The end wall of a plasma table's welded trough closes a plenum under suction and carries the air and current connections.

Origin: floor plate's top, table's middle; y to the far side, z up, mm.
- Side plates: inner faces at y ±779 on the floor, ±853 at z 422.
- Rail bars: undersides z 422, inner faces y ±815. Rim bar: underside z 522.
- Exhaust spigot: 305 outside, 2 wall, centre (0, 200), 4,000 m³/h.
- Clean-out hatch: 400 wide, 320 high, centre (-470, 207); six M6 screws, three across at 180, two rows 280 apart.
- Valve unit: M6 at y 275 and 385, z 347. Air regulator: M6 at y 517 and 583, z 347.
- Air hoses: grommet for a 40 hole, (330, 117).
- Work cable: M10 screw at (640, 117), 130 A; its lug lies on a bare steel pad, 50 across and 6 thick, welded to the plate's outer face.
- Conductive dust outside, fume inside.
- Yearly need: 40.

Exhaust, clean-out, air units and work cable all meet at this plate, so I put all the openings and threads into one laser-cut blank of 12 mm S235. Its edge follows the side plates, steps in below the rail bars and ends under the rim bar, ready for welding.

The exhaust hole is 297 mm across. The spigot's bore is 301 mm, so its thin edge stands wholly on the plate, with 2 mm to spare inside. Air leaves at 1.11 m³/s / 0.069 m² = 16 m/s.

The clean-out opening is 320 x 240 mm. It leaves a 40 mm band under the hatch all round, and the six screws sit in the middle of that band.

Screws go into threads in the plate. At 12 mm thick it gives M6 two diameters of thread and M10 1.2, so nobody has to hold a nut inside the plenum. The plate is painted with the base, but the work cable's pad is welded on first and masked, because paint under the lug would block the 130 A or heat the joint.

CAD program (OpenSCAD, mm):

```openscad
// Rear plate.

$fn = 192;

BASE_W = 1750;
RIM_Z = 795;
BOTTOM_Z = 205;
LEAN = 10;
PLATE = 12;
SIDE_T = 20;  // the sides are the girders under the rail bars; the floor bears only ducts and trays
FLOOR_T = 8;
OPENING_R = 30;
BAR_W = 60;
BAR_H = 160;
SHOULDER = 2;
RIM_H = 60;
FLOOR_Z = BOTTOM_Z + FLOOR_T;
BAND_Z = RIM_Z - BAR_H;
SEAT_Y = BASE_W / 2 - SHOULDER;
INNER_Y = BASE_W / 2 - BAR_W;
SIDE_TOP_Y = SEAT_Y - SIDE_T * cos(LEAN);
EXHAUST_D = 305;
EXHAUST_T = 2;
EXHAUST_Z = 200;  // above the floor plate

// Places on the plate: [y, z], with z from the ground
WORK_STUD = [640, 330];
VALVE_AT = [330, 560];
REGULATOR_AT = [550, 560];
VALVE_HOLES = [for (y = row(2, 110)) [y, 0]];
REGULATOR_HOLES = [for (y = row(2, 66)) [y, 0]];
HOSE_PORT = [330, 330];
GROMMET_D = 40;
HATCH_AT = [-470, 420];
HATCH_W = 400;
HATCH_H = 320;
HATCH_LAP = 40;
HATCH_HOLES = [
    for (y = row(3, (HATCH_W - HATCH_LAP) / 2), z = row(2, HATCH_H - HATCH_LAP)) [y, z]
];
HATCH_OPENING = [HATCH_W - 2 * HATCH_LAP, HATCH_H - 2 * HATCH_LAP];

function row(count, pitch, middle = 0) =
    [for (k = [0 : count - 1]) middle + (k - (count - 1) / 2) * pitch];

// An outline and its mirror image about the second axis.
function both_halves(half) =
    concat(half, [for (i = [len(half) - 1 : -1 : 0]) [-half[i][0], half[i][1]]]);

// Across the trough, from the floor plate up to the height top.
module wall_outline(top) {
    high = BAND_Z - FLOOR_Z;
    polygon(both_halves([
        [SIDE_TOP_Y - high * tan(LEAN), 0],
        [SIDE_TOP_Y, high],
        [INNER_Y, high],
        [INNER_Y, top - FLOOR_Z]
    ]));
}

module holes(places, d) {
    for (p = places) translate(p) circle(d = d);
}

module rounded_opening(size, radius) {
    offset(r = radius)
        square([size[0] - 2 * radius, size[1] - 2 * radius], center = true);
}

rotate([90, 0, 90])
    linear_extrude(height = PLATE, center = true)
        difference() {
            wall_outline(RIM_Z - RIM_H);
            holes([[0, EXHAUST_Z]], EXHAUST_D - 4 * EXHAUST_T);
            translate([0, -FLOOR_Z]) {
                holes([WORK_STUD], 10);
                holes([HOSE_PORT], GROMMET_D);
                translate(VALVE_AT) holes(VALVE_HOLES, 6);
                translate(REGULATOR_AT) holes(REGULATOR_HOLES, 6);
                translate(HATCH_AT) {
                    rounded_opening(HATCH_OPENING, OPENING_R);
                    holes(HATCH_HOLES, 6);
                }
            }
        }
```
